- Four leads leave a watertight electronics well through one slot. These pieces close it, two to a slot.
- The recess is 5 × 31 mm, with corners of 1 mm radius, and 3.5 mm deep from outside. In its floor is a slot of 3.2 × 29.5 mm, which leaves a narrow ledge all round.
- The leads are 2 mm thick. They lie on the recess's long middle line, at 10.4, -2, -9.3 and -13.3 mm from its centre.
- Their plugs are already fitted and are larger than the leads.
- Outside water pushes inward, toward the ledge. Sealant may be used.
- 800 a year.

Plugs can't pass through tight holes, so the seal is split along the line of the leads and laid round them. The notches go straight through, so the same piece turned over makes the other half.

Together the halves measure 5.7 × 31.7 mm in a 5 × 31 mm recess, and this 0.7 mm of squeeze closes both the split and the edge. The notches are 1.8 mm wide on 2 mm leads. The narrowest web between two of them is 2.2 mm.

EPDM stands up to water and is soft enough for this. Sheet of 2.5 mm lies 1 mm below the recess's mouth before it is squeezed. Rubber keeps its volume, so 169 mm² of it pressed into the 142 mm² round the leads thickens to as much as 3 mm, which leaves about 0.5 mm for sealant. Water presses the seal onto the ledge, so it tightens under load. The outline is laser-cut, since webs this fine would tear or distort under a die.

The model, in build123d:

```python
"""Lead seal. One of two halves, which are laid round the finished leads and bedded in sealant."""

from build123d import *

LEADS = {"sensors": 10.4, "valve": -2, "charge": -9.3, "battery": -13.3}  # y of each lead where it leaves the well
LEAD_D = 2
GROMMET_SIZE = (5, 31)
GROMMET_T = 2.5
GROMMET_SQUEEZE = 0.7

with BuildPart() as seal:
    with BuildSketch():
        RectangleRounded(GROMMET_SIZE[0] + GROMMET_SQUEEZE, GROMMET_SIZE[1] + GROMMET_SQUEEZE, 1.3)
        split(bisect_by=Plane.YZ)
        with Locations(*[(0, y) for y in LEADS.values()]):
            Circle(LEAD_D / 2 - 0.1, mode=Mode.SUBTRACT)  # tight on the leads
    extrude(amount=GROMMET_T)

result = seal.part
```
